Twelve joints in the drive of a three-pole circuit breaker turn on the same kind of pin. Six are inside the poles, in SF6 gas. Six are at the ends of the insulating rods, where rain or damp air reaches them.

- Each joint has a middle eye about 12 mm thick between two outer eyes of about 6 mm. The stack is 24.0 to 24.2 mm wide, and all holes are 12 mm.
- The joints swing by up to 56° at each operation, for 3,000 operations.
- The largest force across a joint is 5 kN, in either direction.
- The pin must not work its way out under the shock of switching, and must come out again for service.
- Inside the poles, one joint moves into a bore of 77 mm, which the whole pin has to enter.
- Temperature: −25 to +40 °C.
- 2,400 a year.

Half of these pins get wet and all of them rub, so the steel must resist rust and also take hardening. Stainless 420 does both. The pin is turned from bar, hardened, ground on its shank and passivated.

The shank is 11.94 mm, which leaves 0.06 mm of play in the eyes. A head of 18 × 3 mm stops it on one side. On the other, a groove of 9 mm diameter takes a snap-on clip, which holds against shock and comes off with simple tools. Between head and clip there are 24.4 mm, so even the widest stack turns freely. Under the head, a small undercut lets the grinding wheel run out and the eye seat flat.

Bending is the main stress. Half the force acts 6 mm from the middle eye's reaction: 2,500 × 6 = 15 N m, or about 90 MPa in the shank. Shear is 5,000/(2 × 112) = 22 MPa.

The pin is 31.9 mm long overall and chamfered at its tip, so it enters easily.

The part in CadQuery (millimetres):

```python
"""Link pin."""

import cadquery as cq

PIN_PLAY = 0.4
RUN = 0.06
UNDERCUT, UNDERCUT_W, UNDERCUT_R, UNDERCUT_RAMP = 0.4, 2.5, 0.6, 1.5  # at a ground shoulder, after DIN 509 E
SMALL_PIN = 12
E_CLIP = {12: (9, 18.5, 1.1), 16: (12, 23, 1.3)}  # DIN 6799, by the pin

d = SMALL_PIN
grip = 2 * SMALL_PIN
play = RUN

groove, _, thick = E_CLIP[d]
seat = -grip - PIN_PLAY
start = seat - 4.5
radius = (d - play) / 2
floor = radius - UNDERCUT
head = (d + 6) / 2

result = (
    cq.Workplane("XZ")
    .moveTo(0, start)
    # tip, with its lead-in
    .lineTo(radius - 1, start)
    .lineTo(radius, start + 1)
    .lineTo(radius, seat - thick - 0.05)
    # groove for the E-clip
    .lineTo(groove / 2, seat - thick - 0.05)
    .lineTo(groove / 2, seat)
    # shank, undercut at its shoulder
    .lineTo(radius, seat)
    .lineTo(radius, -UNDERCUT_W)
    .lineTo(floor, UNDERCUT_RAMP - UNDERCUT_W)
    .lineTo(floor, -UNDERCUT_R)
    .tangentArcPoint((floor + UNDERCUT_R, 0), relative=False)
    # head
    .lineTo(head - 0.5, 0)
    .lineTo(head, 0.5)
    .lineTo(head, 2)
    .lineTo(head - 1, 3)
    .lineTo(0, 3)
    .close()
    .revolve(360, (0, 0, 0), (0, 1, 0))
)
```
